Needed: the piece that fixes a gimbal's roll motor to an upright column and carries the foot of a battery. Datum: the column's axis and the height of the roll axis; x to the left, y up, z aft from the clamps' face, which lies 12 mm behind the column's axis.

- Column: 20 mm round. Clamps with M3 screws at x ±13, y = -30 and 28 mm.
- Motor: 50 mm across, axis at x = 10, y = 0, standing aft of the bracket. Four M3 screws on a 14.85 mm radius, at any clocking, their 1.65 mm heads toward the column. A 19.8 mm encoder cap centres it.
- Battery: 34 mm wide, 165 g; its base is at y = 38, from z = 9.5 to 33.5 mm.
- Load: the camera yoke overhangs the motor with 1.1 N m; allow 3 g.
- Room: nothing aft of z = 34 mm at the battery's foot, where the yoke turns.
- 20 a year.

An upright face and a level shelf make one bent sheet: 2 mm 5052-H32, cut by laser and bent once at a 2 mm inside radius.

The upright is 34 mm wide. A 50 mm disc, set 10 mm to the left, backs the whole motor, and a 20 mm hole takes the encoder cap.

At 3 g the moment is 3.3 N m, which the clamps hold as 57 N each over 58 mm. At the motor's lower screw, 15 mm from the clamp, about 43 mm of sheet remains. The stress is 57 x 15 / (43 x 2² / 6) = 30 MPa.

I turn the motor's screws to lie straight above, below and beside its axis. The head nearest the column then clears it by about 1 mm; on the diagonals two heads would have only 0.35 mm.

The shelf's top is at 38 mm and it reaches 32 mm aft, under nearly the whole depth of the battery.

CAD program (build123d, mm):

```python
"""Roll bracket. Carries the roll motor; its top is bent aft as a shelf for the gimbal battery."""

import math
from collections import namedtuple
from build123d import *

M3 = 3
M3_CLEAR = 3.4
Motor = namedtuple("Motor", "can rim_d rim_h foot_d foot_h core_d core_z core_h coil teeth poles crown bearing mount face face_d shaft_out shaft_bore vents")
GIMBAL = Motor(can=50, rim_d=50, rim_h=5, foot_d=42, foot_h=6, core_d=43, core_z=8.5, core_h=8, coil=2, teeth=18, poles=24,
               crown=[(25, 19), (25, 23), (24, 24)], bearing=(10, 19, 5),
               mount=[(x, y) for x in (-10.5, 10.5) for y in (-10.5, 10.5)], face=(12, 4, 45), face_d=M3, shaft_out=0, shaft_bore=7, vents=0)
HUB_BORE = 20
Clamp = namedtuple("Clamp", "bore width height pitch hole")
BIG = Clamp(20, 32, 24, 26, 3.2)
ROLL_X = -10
ROLL_CLOCK = 45
ROLL_CLAMPS = (-30, 28)
PLATE_MARGIN = 4.5
PLATE_CORNER = 3
BRACKET_T, BRACKET_W, BRACKET_KNEE, BRACKET_SHELF = 2, 34, 34, 32


def polar(radius, angle):
    return radius * math.cos(math.radians(angle)), radius * math.sin(math.radians(angle))


def bolt_circle(radius, count, start=0):
    return [polar(radius, start + k * 360 / count) for k in range(count)]


def roll_motor_screws():
    """On the bracket, whose x runs to the left; the pattern is turned so that the heads clear the column."""
    return [(x - ROLL_X, y) for x, y in bolt_circle(math.hypot(*GIMBAL.mount[0]), 4, 45 + ROLL_CLOCK)]


def clamp_holes(clamp, places, across="x"):
    """The two screw holes of each clamp along a tube."""
    pairs = [(side * clamp.pitch / 2, at) for at in places for side in (-1, 1)]
    return pairs if across == "x" else [(b, a) for a, b in pairs]


def outline(*corners):
    """A polygon of (x, y) or (x, y, corner radius)."""
    with BuildSketch() as sketch:
        Polygon(*[c[:2] for c in corners], align=None)
        for x, y, radius in (c for c in corners if len(c) == 3):
            fillet(sketch.vertices().sort_by_distance((x, y, 0))[0], radius)
    return sketch.sketch


def drill(places, diameter):
    """Through holes in the sketch that is being drawn."""
    with Locations(*places):
        Circle(diameter / 2, mode=Mode.SUBTRACT)


def bracket_face(top):
    """The roll bracket's upright, from its foot to the height top above the roll axis."""
    foot, half = ROLL_CLAMPS[0] - PLATE_MARGIN, BRACKET_W / 2
    with BuildSketch() as sketch:
        add(outline((-half, foot, PLATE_CORNER), (half, foot, PLATE_CORNER), (half, top), (-half, top)))
        with Locations((-ROLL_X, 0)):
            Circle(GIMBAL.can / 2)
        drill(roll_motor_screws() + clamp_holes(BIG, ROLL_CLAMPS), M3_CLEAR)
        drill([(-ROLL_X, 0)], HUB_BORE)
    return sketch.sketch


with BuildPart() as bracket:
    extrude(bracket_face(BRACKET_KNEE), amount=BRACKET_T, dir=(0, 0, 1))
    revolve(bracket.faces().sort_by(Axis.Y)[-1], Axis((0, BRACKET_KNEE, 2 * BRACKET_T), (1, 0, 0)), 90)
    extrude(bracket.faces().filter_by(Plane.XY).sort_by(Axis.Z)[-1], amount=BRACKET_SHELF - 2 * BRACKET_T, dir=(0, 0, 1))
    fillet(bracket.edges().filter_by(Axis.Y).group_by(Axis.Z)[-1], PLATE_CORNER)

result = bracket.part
```
